- Endless track for one side of a 170 kg field robot, run over a driven wheel and an idler.
- Datum: the driven wheel's axis and the wheels' middle plane. The idler's axis is 615 mm away; both axes stand 135 mm above hard ground.
- Both wheels: 232 mm across, 107 wide, 36 round-rooted notches 10.4 wide and 6.2 deep, and a middle groove 13 wide and 26 deep.
- Five rollers, 78 across and 44 wide, run inside on the middle plane. Their groove is 13 wide and 10 deep.
- A fender's underside lies 150 mm above the axes.
- Up to 2.4 kN in each run when a stone gets in; it must not climb off sideways in turns.
- Soil, stones, sun and rain.
- 80 a year.

The pull needs a member that doesn't stretch, and the ground needs grip. I mould natural rubber round an endless aramid cord ply, 103 mm wide: 2,400 / 103 = 23 N per millimetre of width.

The ply lies on the pitch line, 243 mm across on the wheels. That gives 36 pitches of 21.2 mm round a wheel and 94 round the track.

Teeth are 8.5 mm wide at the root and 5 high, so they enter a notch with almost 1 mm a side at the rim and 1.2 below; their tips clear its round root by about 0.4. They stand in two rows and leave a smooth lane of 49 mm, because 44 mm rollers would hammer on teeth. A ridge 12 mm wide and 9 high runs in all the grooves and stops the track from climbing off.

The carcass is 12 mm thick and the outer ribs 7 mm high, which with the wheel's 116 mm radius makes the 135 mm axle height.

The part in CadQuery (millimetres):

```python
"""Track. Origin: halfway between the two wheels' axes, on their middle plane; x runs towards the driven wheel, z outboard."""

import math
import cadquery as cq

wheelbase = 615
wheel_d = 232
wheel_w = 107
drive_y = wheelbase / 2
idler_y = -wheelbase / 2
teeth = 36
run_teeth = 29
carcass, rib, tooth = 12, (17, 14, 7), (8.8, 5.4, 5)  # root, tip, height
ridge_w = 12
ridge_h = 9
lane_w = 49
cord_d, cord_t, cord_w = teeth * wheelbase / run_teeth / math.pi, 1.2, 103  # on the pitch line, with rubber all round
cord_pin, cord_pin_step = 3, 4  # marks of the pins that locate the ply in the mould, on the inboard side


def track_stations():
    radius, step = wheel_d / 2, 360 / teeth
    half = [cq.Location((idler_y + k * wheelbase / run_teeth, radius, 0)) for k in range(run_teeth)]
    half += [
        cq.Location((drive_y, 0, 0), (0, 0, 1), -k * step) * cq.Location((0, radius, 0))
        for k in range(teeth // 2)
    ]
    return half + [cq.Location((0, 0, 0), (0, 0, 1), 180) * place for place in half]


def wedge(root, tip, start, end):
    return [(-root / 2, start), (root / 2, start), (tip / 2, end), (-tip / 2, end)]


def loop(outer_d, inner_d, width):
    """A belt round both wheels, centred on their middle plane."""
    return (
        cq.Workplane("XY", origin=(0, 0, -width / 2))
        .slot2D(wheelbase + outer_d, outer_d)
        .slot2D(wheelbase + inner_d, inner_d)
        .extrude(width)
    )


def wedges(points, bottom, width):
    """The same wedge at every station of the track."""
    one = cq.Workplane("XY", origin=(0, 0, bottom)).polyline(points).close().extrude(width)
    return cq.Workplane("XY").pushPoints(track_stations()).eachpoint(one.val())


track = loop(wheel_d + 2 * carcass, wheel_d, wheel_w)
track = track.union(wedges(wedge(rib[0], rib[1], carcass - 1, carcass + rib[2]), -wheel_w / 2, wheel_w))
for bottom in (-wheel_w / 2, lane_w / 2):
    track = track.union(wedges(wedge(tooth[0], tooth[1], 0.5, -tooth[2]), bottom, (wheel_w - lane_w) / 2))
track = track.union(loop(wheel_d + carcass, wheel_d - 2 * ridge_h, ridge_w))

cord = loop(cord_d + cord_t, cord_d - cord_t, cord_w)
pins = [
    (place * cq.Location((0, (cord_d - wheel_d) / 2, 0))).toTuple()[0]
    for place in track_stations()[::cord_pin_step]
]
pin_holes = (
    cq.Workplane("XY", origin=(0, 0, -wheel_w / 2))
    .pushPoints([(x, y) for x, y, _ in pins])
    .circle(cord_pin / 2)
    .extrude((wheel_w - cord_w) / 2 + 2)
)

result = track.cut(cord).cut(pin_holes)
```
